We need the soft seat for a DN80 butterfly valve, 10,000 a year. It seals the shut disc at up to 3 bar, both pipe flanges without loose gaskets, and the stem where it enters the water. The water is at -10 to 120 °C and up to 16 bar.

Measure from where the pipe and stem axes cross. The body's bore is 94 mm across and 37 mm long, and opens at each end into a 102 mm counterbore, 4.5 mm deep. The flanges close 46 mm apart. The stem's hole in the body is 20 mm above, with a bush from 50 mm up, and 16 mm below, with a bush from 47.5 mm down. The stem measures 17.9 mm above and 13.9 mm below. The disc is cut from a 78 mm sphere, 5 mm thick at the rim, with flat ends at ±34.5 mm. It turns 90°. The seat must go in through one end of the body.

One piece of rubber can be seat, flange gasket and first stem seal. I compression mould it in EPDM, which suits hot water and folds to go into the body.

Its back fits the 94 mm bore and a lip wraps each end. The lips are 6 mm thick in counterbores of 4.5 mm, so they stand 1.5 mm proud until the flanges press them flush.

The seat is 77 mm across over its middle 12 mm, which squeezes the rubber 0.5 mm under the disc's rim. A 78 mm sphere would leave that bore 6.2 mm from the middle. Beyond it the seat opens to 80 mm, so the rim runs free for most of the turn.

Flats at ±34 mm press on the disc's ends by the same 0.5 mm. The stem holes are 17 and 13 mm, 0.9 mm under the stem. A 20 mm collar keys into the upper stem hole and stops 0.5 mm short of the bush.

The part in build123d (millimetres):

```python
"""Liner."""

from build123d import *

CUT = Mode.SUBTRACT
ON_AXIS = [(0, 0)]


def paired(*points):
    """The points and their mirror images, with y negated: here the seat's other end."""
    return [*points, *((x, -y, *r) for x, y, *r in reversed(points))]


SEAT_R, SEAT_X = 47, 18.5  # tongue that the liner wraps
LIP_R, LIP_X, MOUTH_R = 51, 24.5, 40  # the pipe flanges press the lips flush
DISC_R = 39
DISC_Z = 34.5
SQUEEZE = 0.5
STEM_D = 18
FOOT_D = 14
BORE_D = 20
BUSH_Z = 50


def upward(faces):
    return Sketch([f if f.normal_at().Z > 0 else -f for f in faces])


def outline(corners, grow=0):
    """A polygon of (x, y) or (x, y, radius) corners."""
    with BuildSketch() as s:
        Polygon(*(c[:2] for c in corners), align=None)
        for x, y, *radius in corners:
            if radius:
                fillet(s.vertices().sort_by_distance((x, y, 0))[0], radius[0])
        if grow:
            offset(amount=grow)
    return upward(s.faces())


def circles(places, d):
    with BuildSketch() as s:
        with Locations(*places):
            Circle(d / 2)
    return s.sketch


def prism(sketch, z0, z1, draft=0, mode=Mode.ADD, plane=Plane.XY):
    """Extrudes a sketch from z0 to z1, up or down, narrowing by the draft."""
    solids = [Solid.extrude(f, (0, 0, z1 - z0)) for f in sketch.faces()]
    if draft:
        solids = [s.draft([f for f in s.faces() if abs(f.normal_at().Z) < 0.5], Plane.XY if z1 > z0 else -Plane.XY, draft) for s in solids]
    return add([s.moved(plane.location * Pos(0, 0, z0)) for s in solids], mode=mode)


def turned(profile, mode=Mode.ADD, place=Location()):
    """Revolves (r, z) corners about z."""
    return add(Solid.revolve(outline(profile).face().moved(Rot(90, 0, 0)), 360, Axis.Z).moved(place), mode=mode)


bore, flat = DISC_R - SQUEEZE, DISC_Z - SQUEEZE
with BuildPart() as p:
    turned(paired((bore, 6), (MOUTH_R, LIP_X, 1), (LIP_R, LIP_X, 1), (LIP_R, SEAT_X), (SEAT_R, SEAT_X)), place=Rot(0, 90, 0))
    prism(circles(ON_AXIS, BORE_D), MOUTH_R, BUSH_Z - 0.5)  # collar that keys into the stem's bore
    for side, d in ((1, STEM_D), (-1, FOOT_D)):
        turned([(0, side * flat), (18.5, side * flat), (23, side * (MOUTH_R + 0.5)), (0, side * (MOUTH_R + 0.5))])  # flat for the disc's hub
        prism(circles(ON_AXIS, d - 2 * SQUEEZE), 0, side * LIP_R, mode=CUT)

result = p.part
```
